Design the plain side wall of a shell that hides a portal's leg. 120 are needed a year, for indoor use in a press shop.

Datum: the wall's outer face, the foot plate's top, and the shell's mid-depth.
- The shell is 1,130 mm deep and 2,525 mm high.
- Front: the edge is joined for good to a folded front sheet, 565 mm forward.
- Foot: M6 threads in the foot plate, 25 mm in from the outer face, at mid-depth and 450 mm to each side; washers of 17 mm. Allow 1 mm of misplacement.
- Top: M6 screws from below into the sheet above, 18 mm in, at the same three depths.
- Rear: a removable cover of 29 kg, shared with the opposite wall, is held by M6 screws 18 mm in, at heights of 150, 1,260 and 2,370 mm. Nobody can reach behind it.
- Load: its own weight, half the cover's, and a sheet of about 10 kg on top.

A large flat wall with fixings on three edges suits 1.5 mm DC01 sheet, laser-cut and folded. Rims turn inward at the foot, the top and the rear. They carry the fixings and stiffen the edges. The front edge stays flat, as it is welded to the front sheet and the shell is then coated as one.

The rims differ in depth. At the top and the rear, 32 mm is enough for fixings 18 mm in. At the foot a 17 mm washer centred 25 mm in reaches 33.5 mm, past the edge of a 32 mm rim, so that rim is 45 mm deep.

The foot holes are 9 mm for M6 screws, which takes up 1.5 mm of error each way. The rear rim has 8.75 mm holes for clinch nuts, since no hand gets behind it. The foot and top rims stop 4 mm short of the front edge and of the rear bend, and the rear rim stops as far from their bends, so that the folds don't collide.

CAD program (CadQuery, mm):

```python
"""Leg side."""

import math
import cadquery as cq

DEPTH = 1130
OPEN_H = 2550
FOOT_T = 25
SKIN, SKIN_R = 1.5, 6  # cladding sheet and its inner bend radius
LIP = SKIN + SKIN_R
SHELL_H = OPEN_H - FOOT_T
SHELL_RIM, SHELL_FOOT, SHELL_SCREW = 32, 45, 25
SHELL_FOOT_Y, SHELL_NUT_H, SHELL_NUT_IN, CLINCH_HOLE = (-450, 0, 450), (150, 1260, 2370), 18, {5: 6.4, 6: 8.75}


def flange(start, out, length, height):
    """Bends a flange up from an edge of the sheet. start: the end of the edge it is drawn at; out: the way it faces; height: its top above the outer face."""
    normal = cq.Vector(*out).cross(cq.Vector(0, 0, 1))
    c = math.sqrt(0.5)
    return (
        cq.Workplane(cq.Plane(origin=(*start, 0), xDir=out, normal=normal))
        .moveTo(0, 0)
        .threePointArc((LIP * c, LIP - LIP * c), (LIP, LIP))
        .lineTo(LIP, height)
        .lineTo(SKIN_R, height)
        .lineTo(SKIN_R, LIP)
        .threePointArc((SKIN_R * c, LIP - SKIN_R * c), (0, SKIN))
        .close()
        .extrude(length)
    )


def leg_side():
    """The outer face lies on z = 0 and y is up; rims turn inward at the foot, the top and the rear, which lies toward +x."""
    x0, x1, y0, y1, relief = -DEPTH / 2, DEPTH / 2 - LIP, LIP, SHELL_H - LIP, 4
    width, height = x1 - x0, y1 - y0
    side = (
        cq.Workplane("XY", origin=(x0, y0, 0))
        .rect(width, height, centered=False)
        .extrude(SKIN)
        .union(flange((x1, y1 - relief), (1, 0, 0), height - 2 * relief, SHELL_RIM))
        .union(flange((x1 - relief, y0), (0, -1, 0), width - 2 * relief, SHELL_FOOT))
        .union(flange((x0 + relief, y1), (0, 1, 0), width - 2 * relief, SHELL_RIM))
    )

    # spots are (z, x) on ZX and (y, z) on YZ
    foot_holes = (
        cq.Workplane("ZX", origin=(0, -1, 0))
        .pushPoints([(SHELL_SCREW, at) for at in SHELL_FOOT_Y])
        .circle(9 / 2)
        .extrude(6)
    )
    top_holes = (
        cq.Workplane("ZX", origin=(0, SHELL_H - 5, 0))
        .pushPoints([(SHELL_NUT_IN, at) for at in SHELL_FOOT_Y])
        .circle(7 / 2)
        .extrude(6)
    )
    rear_holes = (
        cq.Workplane("YZ", origin=(x1, 0, 0))
        .pushPoints([(h, SHELL_NUT_IN) for h in SHELL_NUT_H])
        .circle(CLINCH_HOLE[6] / 2)
        .extrude(10)
    )
    return side.cut(foot_holes).cut(top_holes).cut(rear_holes)


result = leg_side()
```
